At the front end of each long rail of a gantry router, something must catch the gantry if it overruns. You have a steel seat bar, 40 mm high and 12.5 mm thick, that may be drilled and tapped. It runs 30 mm past the rail's end, centred on the rail.

The gantry arrives with the end of a 20 mm plate, which spans 39.5 to 59.5 mm out from the seat's face. At the end of normal travel it is still 23 mm short of the rail's end. Contact must be through a bought polyurethane buffer, 25 mm across and 15 mm long on an M6 stud 6 mm long, on the rail's centre line. The drive can push with 1,600 N along the rail at each stop. The gantry weighs about 300 kg and can arrive at 583 mm/s, shared between the two stops. Dust and oil are about. The machine has two of these stops, so 120 a year.

The buffer should meet the middle of the plate, so its thread sits 50 mm out from the seat. The block is sawn from 30 × 40 mm S235 flat bar, the size of the free seat, and zinc plated. With a 15 mm buffer it leaves 8 mm beyond normal travel.

Two M8 screws run down its length, 11 mm above and below centre. The push tips the block about its foot's edge, 15 mm from the screws: 1,600 × 50 / 15 = 5.3 kN, or 73 N/mm² in each screw. The bar itself sees about 13 N/mm² at the foot.

That is the drive's push alone, and the blow is far harder. At 300 kg and 583 mm/s the gantry brings 51 J, half of it to each stop, and over 5 mm of squeeze the drive adds 8 J. If the buffer's force rises evenly, it peaks at 2 × 33.5 J / 5 mm = 13.4 kN: about 610 N/mm² in each screw and 112 N/mm² in the bar. Screws of class 8.8 yield at 640 N/mm², so these must be class 12.9. The 5 mm is assumed; check it against the buffer maker's curve before the stop is made, as a stiffer buffer means a harder blow.

A length of 70 mm leaves room for counterbores 11 mm deep that end 6 mm above the buffer's thread, and lets an M8 × 70 screw reach 11 mm into the seat. The M6 thread goes right through, so the same piece fits either side of the machine.

The model, in build123d:

```python
"""Front stop."""

from build123d import *

LEFT = (-1, 0, 0)
BACK = (0, 1, 0)
CUT = Mode.SUBTRACT
CLEAR = {3: 3.4, 4: 4.5, 5: 5.5, 6: 6.6, 8: 9, 10: 11}  # ISO 273, medium
SINK = {4: 7.5, 5: 9.5, 6: 11, 8: 14}  # counterbores for ISO 4762


def grid(xs, ys, zs):
    """Every point with these coordinates; a single number stands for a list of one."""
    xs, ys, zs = (v if isinstance(v, (list, tuple)) else [v] for v in (xs, ys, zs))
    return [(x, y, z) for x in xs for y in ys for z in zs]


def both(value, middle=0):
    return [middle - value, middle + value]


Y_STOPS = {"Front stop": (70, 50), "Rear stop": (60, 45)}  # how far it stands out, and where its buffer is
Y_STOP = (30, 40)
Y_STOP_HOLES = both(11)
Y_STOP_SINK = 11
BUFFER = (25, 15, 6)


def block(x, y, z, mode=Mode.ADD):
    """A box between two values on each axis."""
    with Locations(tuple((a + b) / 2 for a, b in (x, y, z))):
        Box(*(abs(b - a) for a, b in (x, y, z)), mode=mode)


def rods(points, way, d, length, mode=Mode.ADD):
    with Locations(*[Plane(p, z_dir=way) for p in points]):
        Cylinder(d / 2, length, align=(Align.CENTER, Align.CENTER, Align.MIN), mode=mode)


def holes(points, way, d, depth):
    rods(points, way, d, depth, CUT)


def sunk_holes(points, way, m, depth, sink):
    holes(points, way, CLEAR[m], depth)
    holes(points, way, SINK[m], sink)


def y_stop(length, buffer_x):
    with BuildPart() as stop:
        block((0, length), both(Y_STOP[0] / 2), both(Y_STOP[1] / 2))
        sunk_holes(grid(length, 0, Y_STOP_HOLES), LEFT, 8, length, Y_STOP_SINK)
        holes([(buffer_x, -Y_STOP[0] / 2, 0)], BACK, BUFFER[2], Y_STOP[0])
    return stop.part


result = y_stop(*Y_STOPS['Front stop'])
```
